This part joins a servo motor's shaft to the lined disc of its holding brake, which must slide along it by a few tenths of a millimetre while passing 1.24 N m. Measured rearward from a shoulder on the shaft, the seat is 9.01 mm in diameter with a 3 x 3 x 6 key, centred at 3.5 mm and standing 1.2 mm out of the shaft, and a circlip follows at 7 mm. The disc, 1.5 mm thick, lies from 0.7 mm; its hole has 16 spline teeth with 30° flanks, between 16.1 and 18.1 mm in diameter, and the gaps between them are 1.70 mm wide at 8.4 mm radius. The brake is already in place when this part is pushed in from the rear, through a fixed plate with a 22 mm hole. The motor maker needs 5,000 a year.

A spline outside and a keyway inside, both straight along one axis, suit pressing and sintering: the die gives both at once, and only the bore and the two lead-ins at the front end are cut afterwards. Pressed, the lead-in on the teeth would need a punch with a knife edge. Cutting 16 teeth on each of 5,000 hubs would take far longer.

- The teeth run from 15.8 to 17.8 mm in diameter, which leaves 0.15 mm at tips and roots, so that only the flanks carry. At 8.4 mm radius the load is 148 N, about 7 MPa over 16 teeth.
- The bore is 9.00 mm, a 0.01 mm press on the seat; the key backs it up.
- The keyway lies under a gap of the spline and still leaves about 2 mm of metal.
- The hub fills the 7 mm from shoulder to circlip and covers the whole key.
- Its front end has a 0.5 mm lead-in on the teeth and 0.3 mm in the bore, because it must find disc and shaft blind. The one on the teeth bevels only their tips and does not turn them into the disc's gaps, and the hub is already tight on its seat when they reach the disc, so they cannot drop in. The shaft must be turned into line first, with a gauge that slides on the seat and fits the key and the disc's gaps without play, and held there while the hub is pressed home.

CAD program (build123d, mm):

```python
"""Brake hub."""

from math import pi, radians, tan
from build123d import *

core_draft = 2
lead_in = 0.5
slip = 0.02
hub_seat_d = 9
key_w = 3
hub_keyway_depth = 1.4
spline_teeth = 16
spline_root_r = 7.9
spline_tip_r = 8.9
spline_flank = 30
hub_l = 7
UP = (Align.CENTER, Align.CENTER, Align.MIN)
CUT = Mode.SUBTRACT


def slope(length, angle=core_draft):
    return length * tan(radians(angle))


def half_section(*points, plane=Plane.XZ):
    """A closed outline of (radius, z) points, to revolve."""
    with BuildSketch(plane) as outline:
        Polygon(*points, align=None)
    return outline.sketch


def keyed_bore(d):
    with BuildSketch() as bore:
        Circle(d / 2)
        Rectangle(d / 2 + hub_keyway_depth, key_w + slip, align=(Align.MIN, Align.CENTER))
    return bore.sketch


def spline_corners(play=0.0, clear=0.0):
    """The hub's spline, or with play on the flanks and clearance at tips and roots the disc's. A gap lies on +x."""
    pitch_r = (spline_root_r + spline_tip_r) / 2
    half = (pi * pitch_r / spline_teeth + play) / 2
    flank = [(r, half - slope(r - pitch_r, spline_flank)) for r in (spline_root_r + clear, spline_tip_r + clear)]
    tooth = [Vector(x, -y) for x, y in flank] + [Vector(x, y) for x, y in flank[::-1]]
    return [tuple(corner.rotate(Axis.Z, 360 * (k + 0.5) / spline_teeth))[:2] for k in range(spline_teeth) for corner in tooth]


def spline_outline(play=0.0, clear=0.0):
    with BuildSketch() as outline:
        Polygon(*spline_corners(play, clear), align=None)
    return outline.sketch


with BuildPart() as hub:
    extrude(spline_outline(), hub_l)
    extrude(keyed_bore(hub_seat_d), hub_l, mode=CUT)
    Cone(hub_seat_d / 2 + 0.3, hub_seat_d / 2, 0.3, align=UP, mode=CUT)
    revolve(half_section((spline_tip_r - lead_in, 0), (spline_tip_r + lead_in, 0), (spline_tip_r + lead_in, 2 * lead_in)), Axis.Z, mode=CUT)

result = hub.part
```
